This is the rear body of a five-pole wall plug, the piece people hold when they pull it out. It also closes the plug and carries the cable gland. Sizes in mm, z from the plug's mouth.

Front: the shroud has an M54x2 internal thread from z=39.5 to 48, where it ends. Thread lock secures this joint, so that no hand opens the plug. Inside lies the pin carrier, a disc 51.5 across with its back at z=40, to be pressed forward. Terminal screws at z=51.5 reach 22.2 from the axis.

Rear: a 14 mm lead leaves through a rubber seal, 22 across and 6 long, to be squeezed to 5.2. A collet presses it with a ring 21.8 across, whose face ends at z=115.2. Six lugs on the ring, 5 wide, reach 12.3 from the axis; the collet mustn't turn. An M30x1.5 nut drives it and stops at z=111.

The nut passes on a 100 N pull from the lead. Rain, -25 to +40 °C. We build 20,000 a year.

Two threads and a seal seat have to sit on one hollow body that is also a handle. I mould it in PA6 V0, which is tough when dropped and flame retardant around live terminals.

The front end carries the M54 x 2 thread. Its end face at z = 40 presses on the rim of the carrier. The bore there is 47.6 mm and clears the terminal screws by about 1.4 mm. The thread runs on to the step to 55 mm, which lies at z = 48.5, 0.5 mm clear of the shroud's end. A step at z = 48 would meet that end at the same moment as the face meets the carrier, and a carrier moulded 0.1 mm thin would stay 0.1 mm loose. With the gap, the face can follow a thin carrier by up to 0.5 mm.

The body tapers from 55 to 43 mm, then steps out to a 47 mm bead. That gives the fingers 2 mm to pull against, and the nut a face to stop on.

The seal sits at z = 110. Six grooves in the neck take the collet's lugs and keep it from turning. Their floors lie at z = 115.2, so the lugs land there and the seal keeps its 5.2 mm.

At the root of the M30 thread, and with the grooves taken off, the neck still has about 180 mm². The pull gives 100 / 180 = 0.6 MPa, so strength doesn't set the walls.

The model, in FreeCAD:

```python
"""Plug grip."""

import math

import FreeCAD as App
import Part
from FreeCAD import Vector

DRAFT = 0.7  # of the grooves, in degrees
SUPPLY_D = 14
SEAL_D, SEAL_L, SEAL_SQUEEZE = 22, 6, 0.8
GRIP_Z = 48
BEAD_Z = 107
BEAD_D = 47
NUT_Z = 111
GRIP_M, NUT_M, NECK_END = 54, 30, 127  # M54 x 2 and M30 x 1.5
GRIP_BORE = 47.6
HEAD_Z = 40


def turned(*points):
    """A solid of revolution about z, from (diameter, z) points."""
    profile = [Vector(d / 2, 0, z) for d, z in points]
    face = Part.Face(Part.makePolygon(profile + profile[:1]))
    return face.revolve(Vector(0, 0, 0), Vector(0, 0, 1), 360)


COLLET_Z = BEAD_Z + 3 + SEAL_L - SEAL_SQUEEZE


def collet_lugs(play, length):
    """Six lugs on the collet, or their grooves in the grip's neck, whose floors stop the seal's squeeze."""
    sections = []
    for z, spread in ((COLLET_Z, 0), (COLLET_Z + length, length * math.tan(math.radians(DRAFT)))):
        x = SEAL_D / 2 - 2 - spread
        y = 5 / 2 + play + spread
        r = SEAL_D / 2 + 1.3 + play + spread
        corner = math.sqrt(r**2 - y**2)
        a, b = Vector(x, -y, z), Vector(corner, -y, z)
        c, d = Vector(corner, y, z), Vector(x, y, z)
        sections.append(Part.Wire([
            Part.LineSegment(a, b).toShape(),
            Part.Arc(b, Vector(r, 0, z), c).toShape(),
            Part.LineSegment(c, d).toShape(),
            Part.LineSegment(d, a).toShape(),
        ]))
    lug = Part.makeLoft(sections, True, True)
    return [lug.rotated(Vector(0, 0, 0), Vector(0, 0, 1), 60 * i) for i in range(6)]


seat = BEAD_Z + 3
# threads and seat of the seal; the step stays 0.5 clear of the shroud's end, so that the front face presses the carrier
grip = turned((GRIP_BORE, HEAD_Z), (GRIP_M, HEAD_Z), (GRIP_M, GRIP_Z + 0.5), (55, GRIP_Z + 0.5), (52.5, 62), (BEAD_D - 4, BEAD_Z), (BEAD_D, BEAD_Z), (BEAD_D, NUT_Z),
              (NUT_M, NUT_Z), (NUT_M, NECK_END), (SEAL_D + 0.5, NECK_END), (SEAL_D + 0.1, seat), (SUPPLY_D + 1, seat),
              (SUPPLY_D + 1, BEAD_Z + 0.5), (BEAD_D - 9, BEAD_Z + 0.5), (GRIP_BORE - 0.6, 62))
bead_edges = [e for e in grip.Edges if type(e.Curve) is Part.Circle
              and abs(2 * e.Curve.Radius - BEAD_D) < 0.1 and e.CenterOfMass.z > BEAD_Z - 1]
grip = grip.makeFillet(1.5, bead_edges)
grip = grip.cut(collet_lugs(0.1, NECK_END - COLLET_Z))

result = grip
Part.show(result)
```
